Datum: the joint between a valve's bonnet and the bracket on top of it.
- The bush guides and seals the stem above its thrust ring, and lines the bracket up with the bonnet.
- Above the datum: a 26 mm bore in the bracket, its mouth chamfered to 27 mm, in which the bush must stay put. A wiper ring sits in it from 22 mm up.
- Below: a 32 mm machined pocket in the bonnet. The thrust ring's top lies 7.75 mm down and needs 0.25 mm of play.
- Stem: 17.9 mm, turning.
- Upward thrust from the ring: 9 kN.
- Second barrier to water at 16 bar, 0 to 80 °C, along the stem and through the joint. O-rings of 2.5 mm cord are in stock.
- Needed: 3,000 a year.

The thrust wants a shoulder, not a press fit. So the bush has a spigot 31.95 mm across and 7.5 mm long, wider than the bracket's bore. Its shoulder bears under the bracket on about 229 mm², or 39 MPa at 9 kN. The same spigot fits the pocket with 0.05 mm of play and so centres the bracket.

The shank is 26.05 mm, pressed in by 0.05 mm, which only has to keep the bush from dropping out. It ends at 22 mm, under the wiper.

Two O-rings in the 18 mm bore, at 6 and 15 mm, seal the stem with 14% of squeeze, enough to seal without much drag. A third, round the spigot, closes the joint at 20%. All three stand still in the bush, so the stem needs no grooves for them.

It is turned from brass bar, with bore and outside in one chucking. Brass runs quietly on the stem if the grease thins.

The part in build123d (millimetres):

```python
"""Stem bush. Pressed into the bracket; its spigot, under z = 0, centres the bracket in the bonnet's pocket."""

from build123d import *

BREAK = 0.5
POCKET_D = 32
STEM_BORE = 18
BUSH_D = 26
BUSH_H = 22
SPIGOT_H = 7.5
PRESS, SPIGOT_D = 0.05, POCKET_D - 0.05
CORD_GROOVE = 3.3
BORE_ROOT = 22.2
GLAND_ROOT = 28
BUSH_SEALS = (6, 15)
OUTER_SEAL = -4


def turned(*points):
    """A solid about z from points (radius, height)."""
    with BuildPart() as solid:
        with BuildSketch(Plane.XZ):
            Polygon(*points, align=None)
        revolve(axis=Axis.Z)
    return solid.part


def notch(r, root, z, height):
    """A groove's corners in a turned profile, from z on."""
    return [(r, z), (root, z), (root, z + height), (r, z + height)]


def ring_groove(r, root, z):
    return notch(r, root, z - CORD_GROOVE / 2, CORD_GROOVE)


bore, shank, spigot = STEM_BORE / 2, (BUSH_D + PRESS) / 2, SPIGOT_D / 2
grooves = [p for z in BUSH_SEALS for p in ring_groove(bore, BORE_ROOT / 2, z)]

result = turned((bore + BREAK, -SPIGOT_H), (spigot - BREAK, -SPIGOT_H), (spigot, BREAK - SPIGOT_H), *ring_groove(spigot, GLAND_ROOT / 2, OUTER_SEAL),
              (spigot, 0), (shank, 0), (shank, BUSH_H - BREAK), (shank - BREAK, BUSH_H), (bore, BUSH_H), *reversed(grooves), (bore, BREAK - SPIGOT_H))
```
